Bottom shell of a radio-controlled bait boat, 150 a year. It floats 6.8 kg in fresh water and carries everything inside. Measure x from the centreline, y forward from a line 26 mm aft of the transom's lower corner, taken sharp, z up from the flat underside.

- Deck lip, 2.2 mm thick, fits over the shell's edge. It hangs 6.7 mm below the joint face and flares out 3 degrees. Its outside at the lower edge, as half width/distance along the joint from y -2.2: 149/-3, 155/220, 158/440, 144/570, 78/677, 18/750. The joint face is at z 61.7 at the transom and rises 2 degrees forward.
- On the centreline: an 8 mm tube at y 90, a tongue 15.6 mm wide from y 176.2 to 291.8, a 26 mm sonar body at y 492.
- M3 screws at x ±30, y 65 and 222.
- Mounts are bonded to a flat floor from y 33 to 518. It is 70 mm wide, but may narrow to 46 mm aft of y 60.
- Stand elbows, 27 mm in diameter, run fore and aft at x ±104, y 50 and 440, z -4.7.

At 150 a year a matched mould for a 750 mm shell is hard to pay for, so I vacuum-form it in ABS over one male tool, with a 2.3 mm wall. The sides lean outward and the transom rakes 14 degrees, so the shell lifts off.

A flange all round lies 4 mm inside the lip's outline. That leaves about 1.5 mm beside the 2.2 mm lip for cement.

The centre pad is 76 mm wide over most of its length, enough for the mounts. Outboard of it the bottom is folded into strakes about 9 and 7 mm deep, which stiffen the thin sheet. Between the outer strake and the chine a groove peaks 9 mm above the pad at x 104; the stand's elbows reach 8.8 mm and locate in it.

The openings are cut after forming: a 16 mm slot, 26.4 and 8.4 mm holes that leave 0.2 mm round sonar and tube for adhesive, and four 3.4 mm screw holes.

CAD program (build123d, mm):

```python
"""Hull.

Drawn with the joint level, so the underside falls 2 degrees toward the bow.
z = 0 is the lower edge of the deck's lip; the brief's origin lies at (0, 0, -55).
Keel sizes are the brief's: from that origin, along and square to the underside.
"""

import math
from functools import cache
from build123d import *

SIDES = (1, -1)  # starboard, port
PITCH = 2  # degrees between the joint and the underside
KEEL_Z = -55  # under the transom
EDGE_ROUND = 4
GLUE = 0.1  # bond line
DECK_WALL = 2.2  # what forming leaves of 3 mm sheet
HULL_WALL = 2.3
CLEARANCE = {3: 3.4, 4: 4.5, 5: 5.5}  # holes for screws
LIP_PLAN = [(149, -3, 10), (155, 220, 4000), (158, 440, 900), (144, 570, 220), (78, 677, 500), (18, 750, 24)]  # x, y, radius
LIP_TOP = 9
HULL_SHEER = 100  # above the flange everywhere
HULL_ROWS = [
    (60, 149, 127, -2, 111, 9, 97, 9, 84, -10, 72, 1, 55, 1, 46, -12, 38, 0),
    (300, 149, 129, 4, 111, 9, 97, 9, 84, -10, 72, 1, 55, 1, 46, -12, 38, 0),
    (470, 147, 127, 5, 111, 9, 97, 9, 84, -10, 72, 1, 55, 1, 46, -12, 38, 0),
    (530, 142, 118, 9, 102, 13, 91, 11, 79, -1, 68, 4, 52, 2, 43, -5, 34, 0),
    (580, 126, 98, 19, 86, 20, 76, 17, 66, 10, 56, 11, 43, 8, 34, 4, 24, 4),
    (630, 99, 70, 34, 61, 31, 54, 28, 47, 23, 39, 21, 30, 17, 22, 14, 12, 12),
    (675, 66, 41, 51, 36, 47, 31, 43, 27, 40, 22, 37, 17, 34, 12, 31, 6, 29),
    (713, 38, 22, 72, 19, 69, 17, 67, 15, 65, 12, 63, 9, 61, 6, 59, 3, 58),
    (745, 15, 12, 95, 11, 94, 9, 93, 8, 92, 6, 91, 5, 90, 3, 89, 1, 89),
]
HULL_BLENDS = (0, 8, 6, 6, 8, 6, 6, 7, 2)
HULL_STEP = (23, 28, 4, 3)  # on each side of the pad at the transom: x of its root and its edge, depth, blend
HULL_STEP_Y = 34  # from here it fades into the first row
HULL_TRANSOM = (12, 14)  # y at the lip's lower edge, rake in degrees
FLANGE_TOP = LIP_TOP - DECK_WALL - GLUE  # the hull's flange is glued under the deck's lip
FLANGE_INSET = 4
LOG_SLOT = (16, 176, 292, 4.5)  # in the hull: width, ends, corner radius
POTTING = 0.2  # round the tubes and the skeg
TRANSDUCER_Y = 492
TRANSDUCER = (26, 36, 18)  # body, flange, height
RUDDER_Y = 90  # place of the 8 mm tube
RUDDER_TUBE = (8, 4.5, 85)  # outside, bore, top; it is packed with grease
GUARD_SCREWS = [(side * 30, y) for side in SIDES for y in (65, 222)]


def slope(degrees):
    return math.tan(math.radians(degrees))


FLOOR = Pos(0, 0, KEEL_Z) * Rot(-PITCH, 0, 0)  # origin of the keel sizes
HULL_HOLES = [(FLOOR * Pos(x, y, 0) * Rot(180, 0, 0), d) for x, y, d in
              [(0, RUDDER_Y, RUDDER_TUBE[0] + 2 * POTTING), *[(x, y, CLEARANCE[3]) for x, y in GUARD_SCREWS]]]


def faired(rows, count):
    """Rows at even steps of their first size, on curves that pass through the given rows and never overshoot them."""
    rates = [[(v - u) / (b[0] - a[0]) for u, v in zip(a, b)] for a, b in zip(rows, rows[1:])]
    slopes = [rates[0], *([2 * p * q / (p + q) if p * q > 0 else 0 for p, q in zip(a, b)] for a, b in zip(rates, rates[1:])), rates[-1]]
    out = []
    for i in range(count):
        y = rows[0][0] + (rows[-1][0] - rows[0][0]) * i / (count - 1)
        k = max(k for k in range(len(rows) - 1) if rows[k][0] <= y)
        h = rows[k + 1][0] - rows[k][0]
        t = (y - rows[k][0]) / h
        out.append([(1 + 2 * t) * (1 - t) ** 2 * a + t * (1 - t) ** 2 * h * p + t * t * (3 - 2 * t) * b + t * t * (t - 1) * h * q for a, b, p, q in zip(rows[k], rows[k + 1], slopes[k], slopes[k + 1])])
    return out


def section(y, corners, blends, insets):
    """A polygon across the boat at y, each corner rounded over the length of its blend, each side moved in by its inset."""
    sides = [b - a for a, b in zip(corners, corners[1:] + corners[:1])]
    turn = math.copysign(1, sum(p.cross(s).Z for p, s in zip(corners, sides)))
    inward = [Vector(-s.Y, s.X).normalized() * turn for s in sides]
    tips = [corner + (inward[i - 1] * insets[i - 1] + inward[i] * insets[i]) / (1 + inward[i - 1].dot(inward[i])) for i, corner in enumerate(corners)]
    runs = [(b - a).normalized() for a, b in zip(tips, tips[1:] + tips[:1])]
    rounds = []
    for i, (corner, tip, blend) in enumerate(zip(corners, tips, blends)):
        before, after = [tip + runs[k] * runs[k].dot(corner - tip + sides[k].normalized() * way * min(blend, 0.43 * sides[k].length)) for k, way in ((i - 1, -1), (i, 1))]
        rounds.append([Vector(p.X, y, p.Y) for p in ((before, tip, after) if blend else (tip,))])
    edges = []
    for here, ahead in zip(rounds, rounds[1:] + rounds[:1]):
        edges += [Edge.make_bezier(*here)] if len(here) > 1 else []
        edges.append(Edge.make_line(here[-1], ahead[0]))
    return Wire(edges)


def sections(rows, base, wall):
    """Sections wall inside the surface through rows of y, x at the height base, x and z of each corner, and the blends of all."""
    rings = []
    for y, foot, *sizes in rows:
        count = len(sizes) // 3
        half = [Vector(foot, base), *map(Vector, sizes[0:2 * count:2], sizes[1:2 * count:2])]
        rings.append((y, half + [Vector(-p.X, p.Y) for p in reversed(half)], sizes[2 * count:] + sizes[2 * count:][::-1]))
    out = []
    for k, (y, corners, blends) in enumerate(rings):
        (y0, aft, _), (y1, fore, _) = rings[max(k - 1, 0)], rings[min(k + 1, len(rings) - 1)]
        insets = []
        for i, j in zip(range(len(corners)), [*range(1, len(corners)), 0]):
            side = (corners[j] - corners[i]).normalized()
            rake = side.cross(fore[i] - aft[i] + fore[j] - aft[j]).Z / (2 * (y1 - y0)) if k > 1 else 0
            insets.append(wall * math.hypot(1, rake))
        out.append(section(y, corners, blends, insets))
    return out


def plan(half, inset=0.0, z=0.0, about=Axis.Y):
    """A face at height z from the corners (x, y, radius) of its half, mirrored about an axis, its edge moved in by inset."""
    other = [(-x, y, r) for x, y, r in half if x] if about == Axis.Y else [(x, -y, r) for x, y, r in half if y]
    corners = half + other[::-1]
    with BuildSketch(mode=Mode.PRIVATE) as sketch:
        Polygon(*[c[:2] for c in corners], align=None)
        for x, y, radius in corners:
            fillet(sketch.vertices().sort_by_distance((x, y, 0))[0], radius)
    edge = sketch.face().outer_wire()
    return Face(edge.offset_2d(-inset) if inset else edge).moved(Pos(0, 0, z))


def slab(width, y0, y1, radius, z):
    """A rounded rectangle on the centreline, from y0 to y1, at height z."""
    with BuildSketch(Plane.XY.offset(z), mode=Mode.PRIVATE) as sketch:
        with Locations((0, (y0 + y1) / 2)):
            RectangleRounded(width, y1 - y0, radius)
    return sketch.sketch.face()


@cache
def hull_body(wall):
    """The hull as a solid that stands above its flange, wall inside its outer surface."""
    rows = [(*row, *HULL_BLENDS) for row in HULL_ROWS]
    wires = [FLOOR * w for w in sections([(-10, *rows[0][1:]), *faired(rows, 40)], HULL_SHEER, wall)]
    start, rake = HULL_TRANSOM
    root, edge, depth, blend = HULL_STEP
    first, *outboard, _ = HULL_ROWS[0]
    stern = [(y, *outboard, z, edge, z, root, 0, *HULL_BLENDS, blend, blend) for y, z in ((HULL_STEP_Y, -depth), (first, 0))]
    stepped, faded = [FLOOR * w for w in sections(stern, HULL_SHEER, wall)]
    with BuildPart(mode=Mode.PRIVATE) as hull:
        extrude(Face(stepped), HULL_STEP_Y + 10, dir=-Plane(FLOOR).y_dir)
        split(bisect_by=Plane((0, start, 0), z_dir=(0, 1, slope(rake))).offset(wall))
        fillet(hull.faces().sort_by(Axis.Y)[0].edges().sort_by(Axis.Z)[:-1], EDGE_ROUND - wall)
        add(Solid.make_loft([stepped, faded], ruled=True))
        add(Solid.make_loft(wires[1:]))
    return hull.part


def hull_openings():
    """The slot for the skeg and the hole for the transducer, in the plane of the flange's top."""
    width, aft, fore, radius = LOG_SLOT
    aft, fore, middle = [(FLOOR * Pos(0, y, HULL_WALL / 2)).position.Y for y in (aft, fore, TRANSDUCER_Y)]
    hole = Face(Wire.make_circle(TRANSDUCER[0] / 2 + POTTING, Plane((0, middle, FLANGE_TOP))))
    return [slab(width, aft, fore, radius, FLANGE_TOP), hole]


with BuildPart() as hull:
    add(hull_body(0))
    split(bisect_by=Plane.XY.offset(FLANGE_TOP), keep=Keep.BOTTOM)
    extrude(plan(LIP_PLAN, FLANGE_INSET, FLANGE_TOP), HULL_WALL, dir=(0, 0, -1))
    add(hull_body(HULL_WALL), mode=Mode.SUBTRACT)
    extrude(hull_openings(), HULL_SHEER, dir=(0, 0, -1), mode=Mode.SUBTRACT)
    for seat, d in HULL_HOLES:
        with Locations(seat):
            Cylinder(d / 2, 4 * HULL_WALL, mode=Mode.SUBTRACT)

result = hull.part
```
